Installers must read a transformer's ratings, wiring colours and fuse values after it is bolted down, when a disc and rubber pads hide much of its flat faces. The body is a film-wrapped ring of 46.05 mm rim radius, and the rim is straight for 31 mm of its height before the corners begin to curve. Leads and joints make the back of the rim uneven, which leaves about 250° free round the front. The surface gets warm in 40 °C air and is never washed. One goes on each of 20,000 units a year.

The rim is the one face that stays in view, so the text goes there on a self-adhesive band. I choose white polyester, 0.1 mm thick, which bends easily to a 46 mm radius and tolerates the warmth. It is printed and die-cut on the roll, then rolled onto the rim from its backing.

The band is 27 mm high. That leaves about 2 mm of straight rim above and below it; a taller band would soon reach the curved corners, where a flat strip creases and lifts. It covers 220° of the rim, a strip about 177 mm long. This gives room for the circuit diagram beside the ratings, and both ends stop short of the uneven back. The outline is a plain rectangle.

CAD program (build123d, mm):

```python
"""Label."""

from build123d import *

CORE_OD = 82
CAPPED = 1.55  # what the caps add to each wall of the core, with play and draft
RIM = CORE_OD / 2 + CAPPED
WRAP = (7.35, 3.5)  # leaves a hole of 32, for an ISO M6 clamping bolt and its dished disc
LABEL_H, LABEL_T = 27, 0.1
LABEL_ARC = 220  # its ends lie at the back
LABEL_R = RIM + WRAP[1]
radius = LABEL_R
thickness = LABEL_T
height = LABEL_H
angle = LABEL_ARC

with BuildPart() as strip:
    with BuildSketch(Plane.XZ):
        with Locations((radius + thickness / 2, 0)):
            Rectangle(thickness, height)
    revolve(axis=Axis.Z, revolution_arc=angle)

result = strip.part
```
